High up under the lid of an underwater robot there is room for buoyancy, which keeps the machine upright above its heavy motors.

Measured from the centre of a flat tray floor:
- The tray is 156 mm wide and 81 mm long inside its 7 mm high ribs.
- Two pegs stand 22 mm either side of the centre, across the width. They are 14 mm high, 8.0 mm across at the foot and 7.7 mm at the tip.
- The lid's inner skin is at least 25 mm above the tray floor.
- Net lift at least 1.9 N, down to 5 m.
- It must stay put when the lid is thrown open.
- Chlorinated or salt water up to 35 °C; 30,000 a year.

With closed-cell foam at 100 kg/m³, 1.9 N of net lift takes about 0.215 litres. The tray gives plenty of area but little height, so I fill it with a flat block, 152 x 80 mm at the bottom and 21 mm thick. That makes 0.246 litres after the holes, or 2.2 N, with something in hand for squeezing at depth, still to be tested. It stays at least 4 mm below the skin.

The block is foamed in a shut mould. Its sides lean in by 3 degrees and its corners are rounded to 10 mm, so it comes out easily and drops between the ribs. Two holes run right through. They are 0.2 mm smaller than the pegs all the way up, so the foam holds on by friction and no screw or glue is needed.

The model, in build123d:

```python
"""Lid float. Closed-cell foam. The centre of the tray floor lies at (0, 222, 0); x runs across the width and z up."""

import math
from build123d import *

DRAFT = 0.6
LID_FLOAT, FLOAT_PEGS = (76, 182, 262, 21), [(22, 222), (-22, 222)]
CUT = Mode.SUBTRACT


def tan(degrees):
    return math.tan(math.radians(degrees))


def rect(u0, u1, v0, v1, radius=0):
    return [(u0, v0, radius), (u1, v0, radius), (u1, v1, radius), (u0, v1, radius)]


def outline(corners, inset=0):
    """A closed line through corners (u, v) or (u, v, radius), drawn in by inset."""
    points = [Vector(c[0], c[1]) for c in corners]
    hand = math.copysign(1, sum(a.cross(b).Z for a, b in zip(points, points[1:] + points[:1])))
    turns = []
    for k, point in enumerate(points):
        come, go = (point - points[k - 1]).normalized(), (points[(k + 1) % len(points)] - point).normalized()
        angle = math.atan2(come.cross(go).Z, come.dot(go))
        tip = point + Vector(-come.Y - go.Y, come.X + go.X) * (hand * inset / (1 + come.dot(go)))
        radius = sum(corners[k][2:]) and max(corners[k][2] - inset * hand * math.copysign(1, angle), 0.3)
        reach = radius * math.tan(abs(angle) / 2)
        turns.append([tip - come * reach, tip + (go - come).normalized() * (radius / math.cos(angle / 2) - radius), tip + go * reach] if radius else [tip])
    edges = []
    for turn, following in zip(turns, turns[1:] + turns[:1]):
        edges += [Edge.make_three_point_arc(*turn)] if len(turn) == 3 else []
        edges.append(Edge.make_line(turn[-1], following[0]))
    return Wire(edges)


def prism(corners, start, end, plane=Plane.XY, inset=0, draft=0):
    """An outline extruded from start to end along the plane's normal; with draft it narrows toward end."""
    first = outline(corners, inset).moved(plane.offset(start).location)
    if not draft:
        return Solid.extrude(Face(first), plane.z_dir * (end - start))
    return Solid.make_loft([first, outline(corners, inset + abs(end - start) * tan(draft)).moved(plane.offset(end).location)], ruled=True)


def rod(at, start, end, d, plane=Plane.XY, draft=0):
    """A round of diameter d at start; with draft it narrows toward end."""
    base = Plane(plane.from_local_coords((*at, start)), x_dir=plane.x_dir, z_dir=plane.z_dir * math.copysign(1, end - start))
    length = abs(end - start)
    return Solid.make_cone(d / 2, d / 2 - length * tan(draft), length, base) if draft else Solid.make_cylinder(d / 2, length, base)


half, first, last, height = LID_FLOAT
with BuildPart() as block:
    add(prism(rect(-half, half, first, last, 10), 0, height, draft=3))
    add([rod(at, 0, height, 7.8, draft=DRAFT) for at in FLOAT_PEGS], mode=CUT)

result = block.part
```
